Three propellers on each of our drones turn anticlockwise, seen from the nut's end, and each needs a nut that holds it on and gives the hub a smooth end. That makes 900 a year.

The datum is the nut's seating face, on a washer 16 mm across. An M6 x 1 stud stands 9.5 mm out of the washer on two of the motors and 8.5 mm on the third. Nothing limits the height above.

The worst case is a lifting propeller, which pulls against the nut with 24 N and takes 0.49 N m from the motor, all through friction under clamping. Crews change propellers in the field, so the nut must come undone with something small from a pocket, without a spanner. It spins at up to 11,000 rpm, outdoors in dry weather.

A round body balances itself at 11,000 rpm, so I turn the nut from 6061-T6 bar in place of a hexagon. It is 13 mm across, stays inside the washer's rim, and is 22 mm high: a straight 6 mm skirt, then a curve to a tip of 3.5 mm radius.

The thread is right-handed. The propeller's drag turns the nut clockwise against the stud, which tightens it.

To pass 0.49 N m at a radius of about 6 mm with a friction of 0.2, the clamping force has to be some 410 N. At least 8.5 mm of M6 thread carries that easily. The thread is 11 mm deep, so the longer stud ends 1.5 mm short of its end and the nut always tightens on the washer.

For tightening, a 2.5 mm cross hole takes a small bar or a hex key. It sits 16.5 mm up, above the end of the bore, where the nut is still 9 mm across.

The model, in build123d:

```python
"""Spinner nut."""

from build123d import *

STUD = 6
SPINNER = (13, 22)
TOMMY = (2.5, 16.5)
SPINNER_TIP, SPINNER_SKIRT, SPINNER_TAP = 3.5, 6, 11


def rod(d, start, way, length):
    return Solid.make_cylinder(d / 2, length, Plane(start, z_dir=way))


Y = Vector(0, 1, 0)


def spinner_arc():
    """The ogive between the skirt and the round tip: its radius, and where it meets the tip."""
    r, rise = SPINNER[0] / 2, SPINNER[1] - SPINNER_TIP - SPINNER_SKIRT
    big = (rise ** 2 + r ** 2 - SPINNER_TIP ** 2) / (2 * (r - SPINNER_TIP))
    share = big / (big - SPINNER_TIP)
    return big, ((r - big) * (1 - share), SPINNER_SKIRT + rise * share)


r, (big, meet) = SPINNER[0] / 2, spinner_arc()
with BuildPart() as nut:
    with BuildSketch(Plane.XZ):
        with BuildLine():
            Polyline((0, SPINNER[1]), (0, SPINNER_TAP + 2), (STUD / 2 - 0.5, SPINNER_TAP + 2), (STUD / 2 - 0.5, SPINNER_TAP),
                     (STUD / 2, SPINNER_TAP), (STUD / 2, 0), (r, 0), (r, SPINNER_SKIRT))
            RadiusArc((r, SPINNER_SKIRT), meet, -big)
            RadiusArc(meet, (0, SPINNER[1]), -SPINNER_TIP)
        make_face()
    revolve(axis=Axis.Z)
    add(rod(TOMMY[0], (0, -10, TOMMY[1]), Y, 20), mode=Mode.SUBTRACT)  # for a tommy bar

result = nut.part
```
